We need the wall between a robot joint's motor and its greased gear; it also holds the rotor's front bearing. Heights run towards the gear from the housing's seat.

- Housing: recess Ø68.4, 4 deep; M2 threads at r 32.2, 45/135/225/315°; 2.5 dowel at r 32.2, 20°, standing 3 high. Windings reach +0.4 inside r 27.3.
- Gear brim: rests on the housing at +4 and must seat there alone. Its Ø56 bore, up to +7.2, has to be concentric with the rotor. Beyond it a flexing cup narrows to Ø41.3 inside.
- Rotor, 3,030 rpm: journal Ø28 up to +6.8, collar Ø32 to +9.8, then a 30 × 37 × 4 bearing to +13.8. A threaded ring, M38 × 0.5 and 3 high, clamps its outer race.
- Seal: 28 × 35 × 4.

Thrust is 100 N either way. No grease may reach the motor. Quantity: 1,500 yearly.

Concentricity decides the process: brim pilot, bearing seat and seal seat are turned in one chucking, from 6061-T6 bar. The pilot is Ø55.99 in the Ø56 brim, and the outer rim Ø68.37 in the housing.

The rim ends at +3.8, 0.2 mm under the brim, so the brim seats on the housing only. A groove 0.8 mm deep in the pilot takes an O-ring. No screw or dowel hole lies inside it, so grease has no way round the shaft seal.

The bearing boss is Ø40.6. That leaves about 0.35 mm to the cup at its narrowest and 1.3 mm of wall outside the M38 thread. A Ø57 recess on the motor side, 1.6 mm deep, keeps 1.2 mm from the windings.

Four M2 × 6 screws have their heads sunk to +3.8. Their 4.2 mm seats would just break the rim, so they are open slots.

The model, in FreeCAD:

```python
"""Front plate. Z_ values are heights above the joint's rear face; the solid's z = 0 is the housing's seat, Z_PLATE."""

import FreeCAD as App
import Part
from FreeCAD import Vector
from math import cos, radians, sin

Z_BRIM = 54.2
BRIM_PLAY = 0.01
PLATE_PLAY = 0.03
CLEAR = {2: 2.4, 2.5: 2.9, 3: 3.4}
HEAD_BORE = 4.2  # for M2 cap heads
DOWEL_SLIP = 2.55
GLAND_W = 1.35
GLAND_DEPTH = 0.8
Z_WAVE_HUB = 64
BRIM_BORE = 56
FRONT_BEARING = (30, 37, 4)
Z_FRONT_BEARING = Z_WAVE_HUB - FRONT_BEARING[2]
SHAFT_SEAL = (28, 35, 4)
Z_SHAFT_SEAL = 52.6
RETAINER_D = 38
RETAINER_PITCH = 0.5
RETAINER_H = 3
PLATE_D, Z_PLATE, Z_WEB, Z_WEB_TOP = 68.4, 50.2, 51.8, 56.8
PLATE_RECESS_D, PLATE_BORE, PLATE_BOSS_D, Z_PLATE_BOSS = 57, 30, 40.6, Z_WAVE_HUB + RETAINER_H
BRIM_ROOM = 0.2  # over the plate's rim, so that the brim seats on the housing alone
RIM_R = 32.2  # screws and dowel
PLATE_ANGLES, PLATE_DOWEL_ANGLE, Z_PLATE_SCREW = range(45, 360, 90), 20, 52
Z_GLAND = 54.7


def polar(r, angles):
    return [Vector(r * cos(radians(a)), r * sin(radians(a)), 0) for a in angles]


def profile(datum, *corners):
    """Half section in the XZ plane from corners (diameter, height, chamfer if any), z above the datum."""
    points = [Vector(c[0] / 2, 0, c[1] - datum) for c in corners]
    rows = []
    for k, p in enumerate(points):
        if len(corners[k]) == 2:
            rows.append(p)
            continue
        size = corners[k][2]
        for q in (points[k - 1], points[(k + 1) % len(points)]):
            way = q - p
            rows.append(p + way * (size / way.Length))
    return Part.Face(Part.makePolygon(rows + rows[:1]))


def band(bore, d, z0, z1):
    base = Vector(0, 0, z0)
    return Part.makeCylinder(d / 2, z1 - z0, base).cut(Part.makeCylinder(bore / 2, z1 - z0, base))


def rim_slots(r, angles, width, z, height):
    """Round-ended slots that run out through a rim."""
    w = width / 2
    sides = Part.makePolygon([Vector(r, -w, z), Vector(r + 8, -w, z), Vector(r + 8, w, z), Vector(r, w, z)])
    end = Part.Arc(Vector(r, w, z), Vector(r - w, 0, z), Vector(r, -w, z)).toShape()
    slot = Part.Face(Part.Wire(sides.Edges + [end])).extrude(Vector(0, 0, height))
    return [slot.rotated(Vector(0, 0, 0), Vector(0, 0, 1), a) for a in angles]


Z_PLATE_TOP = Z_BRIM - BRIM_ROOM
FRONT_PLATE = profile(
    Z_PLATE, (PLATE_RECESS_D, Z_PLATE, 0.3), (PLATE_D - PLATE_PLAY, Z_PLATE, 0.3), (PLATE_D - PLATE_PLAY, Z_PLATE_TOP, 0.3),
    (BRIM_BORE - BRIM_PLAY, Z_PLATE_TOP), (BRIM_BORE - BRIM_PLAY, Z_WEB_TOP, 0.3), (PLATE_BOSS_D, Z_WEB_TOP), (PLATE_BOSS_D, Z_PLATE_BOSS, 0.3),
    (RETAINER_D - RETAINER_PITCH, Z_PLATE_BOSS, 0.3), (RETAINER_D - RETAINER_PITCH, Z_WAVE_HUB), (FRONT_BEARING[1], Z_WAVE_HUB - RETAINER_PITCH / 2),
    (FRONT_BEARING[1], Z_FRONT_BEARING), (SHAFT_SEAL[1], Z_FRONT_BEARING, 0.3),
    (SHAFT_SEAL[1], Z_SHAFT_SEAL), (PLATE_BORE, Z_SHAFT_SEAL), (PLATE_BORE, Z_WEB), (PLATE_RECESS_D, Z_WEB))
GLAND_D = BRIM_BORE - 2 * GLAND_DEPTH

part = FRONT_PLATE.revolve(Vector(0, 0, 0), Vector(0, 0, 1), 360)
cuts = [
    band(GLAND_D, BRIM_BORE, Z_GLAND - Z_PLATE, Z_GLAND + GLAND_W - Z_PLATE),
    band(FRONT_BEARING[1], RETAINER_D, Z_WAVE_HUB - Z_PLATE, Z_PLATE_BOSS - Z_PLATE),
]
cuts += rim_slots(RIM_R, PLATE_ANGLES, HEAD_BORE, Z_PLATE_SCREW - Z_PLATE, Z_BRIM - Z_PLATE_SCREW)
cuts += [Part.makeCylinder(CLEAR[2] / 2, Z_WEB_TOP - Z_PLATE, p) for p in polar(RIM_R, PLATE_ANGLES)]
cuts += [Part.makeCylinder(DOWEL_SLIP / 2, Z_WEB_TOP - Z_PLATE, p) for p in polar(RIM_R, [PLATE_DOWEL_ANGLE])]
for tool in cuts:
    part = part.cut(tool)

result = part
Part.show(result)
```
